Please design the front leg of a toy workbench. One part must serve both left and right; we need 20,000 a year.

Heights are from the floor, sideways positions from the leg's centre line.

- Worktop: 12 mm thick, underside at 288. A 4.5 x 70 countersunk wood screw comes down through it, 12 mm off centre towards the bench's end, its head 1.25 mm below the top face.
- Side rail: glued over the top 32 mm of the leg's outer edge, which lies 19 mm off centre. Its rebate takes a leg 18 mm thick.
- Tray wall behind the leg, and a front rail before it: one wooden bolt each, front to back on the centre line, at 116 and 270. Shanks are 12.5 mm across, and the hexagon heads and nuts 25 mm across flats.

A child may lean 200 N on the corner above. Indoor use, with knocks from toys.

The leg is a plain beech stick, 38 x 18 x 288 mm, planed, sawn and drilled in a jig, with the grain upright and the long edges rounded to 1.5 mm. At the upper bolt hole, with the screw's bore beside it, about 430 mm² is left, so 200 N gives only 0.5 MPa. The width comes from the joints: it seats the 25 mm hexagons and leaves room for the screw beside the upper bolt.

The bolt holes are 13 mm, half a millimetre over the shank, so the frame has little slack. They go right through on the centre line, so a leg turned half round fits the other end.

The worktop's screw passes the upper bolt hole with 3.1 mm of wood between. It runs free there in a 4.8 mm bore, 28 mm deep, then bites about 31 mm into a 3.2 mm pilot in solid wood below the hole. It sits only 7 mm from the leg's edge, so the pilot must not be skipped.

The model, in CadQuery:

```python
"""Front leg."""

import cadquery as cq

RUN = 0.5
THREAD_D = 13
CREST_D = THREAD_D - RUN
TOP_SCREW = (4.5, 70, 3.2, 4.8, 11.5)
TRAY_BOLT_Z = 116
LEG_W, LEG_T, LEG_H, LEG_X, LEG_EDGE = 38, 18, 288, 154, 1.5
RAIL_Z = 270
LEG_HOLE = CREST_D + RUN
SCREW_BORE = 28
TOP_T = 12
TOP_SCREW_X = 166


def sunk(screw):
    """How far the head lies under the face."""
    return screw[4] / 2 - screw[0]


def pilot_depth(screw, through):
    return screw[1] + sunk(screw) - through + 1


bolts = (TRAY_BOLT_Z, RAIL_Z)

post = (
    cq.Workplane("XY")
    .rect(LEG_W, LEG_T)
    .extrude(LEG_H)
    .edges("|Z")
    .fillet(LEG_EDGE)
)
bolt_holes = (
    cq.Workplane("XZ")
    .pushPoints([(0, z) for z in bolts])
    .circle(LEG_HOLE / 2)
    .extrude(LEG_T, both=True)
)
post = post.cut(bolt_holes)

# the screw passes the rail's bolt freely and bites in the solid wood below
result = (
    post.faces(">Z")
    .workplane(origin=(TOP_SCREW_X - LEG_X, 0, LEG_H))
    .cboreHole(TOP_SCREW[2], TOP_SCREW[3], SCREW_BORE, pilot_depth(TOP_SCREW, TOP_T))
)
```
